We need a pin that ties together the two side rails of a foot pump. Each pump uses it in two places, as the lever's hinge and as a tie rod, so 400,000 a year.

Measured from the pin's middle, the rails' inner faces lie at ±37 mm. The rails are 2.5 mm steel with 4.8 mm holes, and must be held at that distance for good, against both spreading and closing. At the hinge, two lever arms, 3 mm thick with 6.4 mm holes, turn on the pin at ±33.5 to ±36.5 mm. Each loads it with up to 750 N. Spring coils with an 8.8 mm bore lie round it between the arms. At the tie rod, a spring loop with an inside radius of 3 mm pulls with about 70 N.

Nothing may stand more than 3 mm outside the rails. The pump is used outdoors and is a cheap product.

One pin serves both places, which saves a part number. It is 6 mm bright bar in S355: that fits the arms' holes with 0.4 mm of play and fills the spring's loop.

Both ends are turned down to 4.5 mm, leaving square shoulders 74 mm apart. The shoulders stop the rails from closing in. The ends are then riveted over to heads 7.5 mm wide and 1.2 mm high, which stop them from spreading. A nut at each end would cost more and could work loose.

Each arm pulls 3.25 mm inside the middle of its rail: 750 N × 3.25 mm on 21.2 mm³ gives 115 MPa in the full section. At the shoulder it is 750 N × 1.25 mm on 8.9 mm³, or 105 MPa. Both are far below the yield of 355 MPa. The ends stay bare for riveting and are painted afterwards.

The part in OpenSCAD (millimetres):

```openscad
// Cross pin.

$fn = 96;

STRIP = 2.5;
RAIL_Y = 37;
PIN_D = 6;
PIN_END = 4.5;
PIN_HEAD = 7.5;
HEAD_H = 1.2;
HEAD_R = 0.9;
PIN_STEPS = [[PIN_D, RAIL_Y], [PIN_END, RAIL_Y + STRIP]];

// A pin with the same steps at both ends, which are riveted over with a dimpled punch.
module stepped_pin(steps) {
    end = steps[len(steps) - 1][1];
    half = [
        [steps[0][0] / 2, steps[0][1]],
        for (i = [1 : len(steps) - 1], z = [steps[i - 1][1], steps[i][1]])
            [steps[i][0] / 2, z],
        [PIN_HEAD / 2, end],
        // outer rim of the head
        for (a = [0 : 360 / $fn : 90])
            [PIN_HEAD / 2 - HEAD_R + HEAD_R * cos(a), end + HEAD_H - HEAD_R + HEAD_R * sin(a)],
        [2, end + HEAD_H],
        [0, end + 0.3]
    ];
    rotate_extrude()
        polygon([
            for (i = [len(half) - 1 : -1 : 0]) [half[i][0], -half[i][1]],
            each half
        ]);
}

stepped_pin(PIN_STEPS);
```
